Body of a screw-cap vial in which 1.8 mL specimens are frozen. z runs up from its outside tip.
- 5 million a year; −196 to +121 °C; DMSO, alcohol, bleach.
- Enters 12.7 mm holes. Spun on a hemispherical seat of 6 mm radius, with 700 N.
- Shut cap: foot at z 32.15, where its mouth is 12.1 mm wide; the mouth narrows to 11.8 at z 32.65 and to the thread's crests at z 33.05. Right-hand thread, two starts, lead 4 mm, 10.8 mm over its crests and 11.8 over its groove floors. Grooves 1.0 mm wide at the floor, 30° flanks, middles crossing +x at z 33.05, 35.05 and 37.05. Plain 10.8 mm bore above z 38.15.
- The cap's soft liner lies at z 39.15 and needs 0.2 mm of squeeze, about 30 N.
- Tight at 95 kPa.
- Brim volume at least 2.1 mL; 8 mm pipette tips reach within 5 mm of the inside bottom.
- Permanent marks every 0.1 mL from 0.5 to 1.8 mL, longer at 0.5, 1.0, 1.5 and 1.8.

Natural polypropylene shows the level and stands both DMSO and the autoclave. Injection moulding suits 5 million a year. One core forms the bore, so it widens upward from 8.8 to 9.4 mm; the brim volume is 2.37 mL.

The body is 12.5 mm at the shoulder for the 12.7 mm holes, and the dome's 5.9 mm radius sits in the 6 mm seat. The shoulder is at z 31.9, 0.25 mm below the cap's foot, so the liner is squeezed before the cap can land.

The neck is 10.6 mm with ridges 0.5 mm high, which leaves 0.1 mm of play a side at crest and root. Its top 1.75 mm or so is plain and centres the cap. The rim stands at z 39.35 for the 0.2 mm squeeze, with 0.25 mm radii so that it presses into the liner without cutting.

The marks are grooves 0.06 mm deep, shallow enough to strip from a round cavity. Their heights follow from the bore's volume.

The part in FreeCAD (millimetres):

```python
"""Tube."""

import FreeCAD as App
import Part
from FreeCAD import Vector
from math import pi, radians, sqrt, tan

EDGE_R = 0.15
TUBE_D, SHOULDER_Z = 12.5, 31.9  # goes into a cryovial hole of 12.7 to 13.8 (rack, 9 x 9 cryobox)
STEP_D, STEP_Z = 12, 6.1
DOME_D = 11.8
TUBE_H, NECK_D, RIM_R = 39.35, 10.6, 0.25  # the round rim sinks into the seal at a finger's torque
COLLAR_Z, NECK_Z = 32.2, 32.6  # the collar blends the wall into the neck
MOUTH_D, BORE_D, FLOOR = 9.4, 8.8, 1.2  # half a degree of draft on the core
BOWL_Z = FLOOR + BORE_D / 2
MARKS, LONG_MARKS = range(500, 1801, 100), (500, 1000, 1500, 1800)
TICK_R, TICK_DEPTH = 0.2, 0.06
TICK_END, SHORT_ARC, LONG_ARC = 13, 13, 18
PITCH, STARTS = 2, 2
LEAD = PITCH * STARTS
THREAD_Z, THREAD_H = 32.7, 5  # the neck is plain above it, and centres the skirt before the ridges catch
RIDGE_W, RIDGE_H, FLANK, RUN_OUT = 1, 0.5, 30, 0.4
CREST_D = NECK_D + 2 * RIDGE_H
ORIGIN, AXIS = Vector(0, 0, 0), Vector(0, 0, 1)


def level(microlitres):
    """Height of that volume in the round bowl and the tapered bore above it."""
    r, slope = BORE_D / 2, (MOUTH_D - BORE_D) / 2 / (TUBE_H - BOWL_Z)
    above_bowl = microlitres - 2 / 3 * pi * r**3
    return BOWL_Z + ((r**3 + 3 * slope * above_bowl / pi) ** (1 / 3) - r) / slope


def wall_radius(z):
    return (STEP_D + (TUBE_D - STEP_D) * (z - STEP_Z) / (SHOULDER_Z - STEP_Z)) / 2


def polygon(*points):
    """Open or closed wire through those (r, z) points."""
    return Part.makePolygon([Vector(r, 0, z) for r, z in points])


def quarter_arc(r, z):
    """Arc from the axis out to radius r, around the point at height z on the axis."""
    mid = r * sqrt(0.5)
    return Part.Arc(Vector(0, 0, z - r), Vector(mid, 0, z - mid), Vector(r, 0, z)).toShape()


def corner(shape, r, z):
    """Round edges of that radius at that height."""
    return [e for e in shape.Edges if not e.Degenerated and isinstance(e.Curve, Part.Circle)
            and abs(e.Curve.Radius - r) < 1e-4 and abs(e.Curve.Center.z - z) < 1e-4]


def thread(root_d, width, height, lift=0):
    """Ridges of that width on that root, from z = 0 to height, which run out at both ends."""
    past = 0.1
    root_r, crest_r = root_d / 2, root_d / 2 + RIDGE_H
    foot, tip = (width / 2 - h * tan(radians(FLANK)) for h in (-past, RIDGE_H + past))
    profile = polygon((root_r - past, -foot), (crest_r + past, -tip), (crest_r + past, tip),
                      (root_r - past, foot), (root_r - past, -foot))
    helix = Part.Wire(Part.makeHelix(LEAD, LEAD, root_r))
    turn = helix.makePipeShell([profile], True, True)
    turn.translate(Vector(0, 0, lift - PITCH))
    ridge = turn.fuse(turn.translated(Vector(0, 0, LEAD)))
    ridges = Part.makeCompound([ridge.rotated(ORIGIN, AXIS, i * 360 / STARTS) for i in range(STARTS)])
    envelope = Part.Face(polygon((root_r - 2 * past, 0), (crest_r, RUN_OUT), (crest_r, height - RUN_OUT),
                                 (root_r - 2 * past, height), (root_r - 2 * past, 0)))
    envelope.rotate(ORIGIN, AXIS, -40)  # keeps the seam out of the run-outs
    return ridges.common(envelope.revolve(ORIGIN, AXIS, 360))


section = Part.Wire([
    quarter_arc(DOME_D / 2, DOME_D / 2),
    polygon((DOME_D / 2, DOME_D / 2), (STEP_D / 2, STEP_Z), (TUBE_D / 2, SHOULDER_Z),
            (CREST_D / 2, SHOULDER_Z), (CREST_D / 2, COLLAR_Z), (NECK_D / 2, NECK_Z),
            (NECK_D / 2, TUBE_H), (MOUTH_D / 2, TUBE_H), (BORE_D / 2, BOWL_Z)),
    quarter_arc(BORE_D / 2, BOWL_Z),
    polygon((0, FLOOR), (0, 0)),
])
tube = Part.Face(section).revolve(ORIGIN, AXIS, 360)
tube = tube.makeFillet(RIM_R, corner(tube, NECK_D / 2, TUBE_H) + corner(tube, MOUTH_D / 2, TUBE_H))
tube = tube.makeFillet(EDGE_R, corner(tube, CREST_D / 2, SHOULDER_Z) + corner(tube, NECK_D / 2, NECK_Z))
tube = tube.fuse(thread(NECK_D, RIDGE_W, THREAD_H).translated(Vector(0, 0, THREAD_Z)))

# Graduation
ticks = []
for volume in MARKS:
    z = level(volume)
    arc = LONG_ARC if volume in LONG_MARKS else SHORT_ARC
    tick = Part.makeTorus(wall_radius(z) + TICK_R - TICK_DEPTH, TICK_R, Vector(0, 0, z), AXIS, 0, 360, arc)
    ticks.append(tick.rotated(ORIGIN, AXIS, TICK_END - 90 - arc))

result = tube.cut(ticks)
Part.show(result)
```
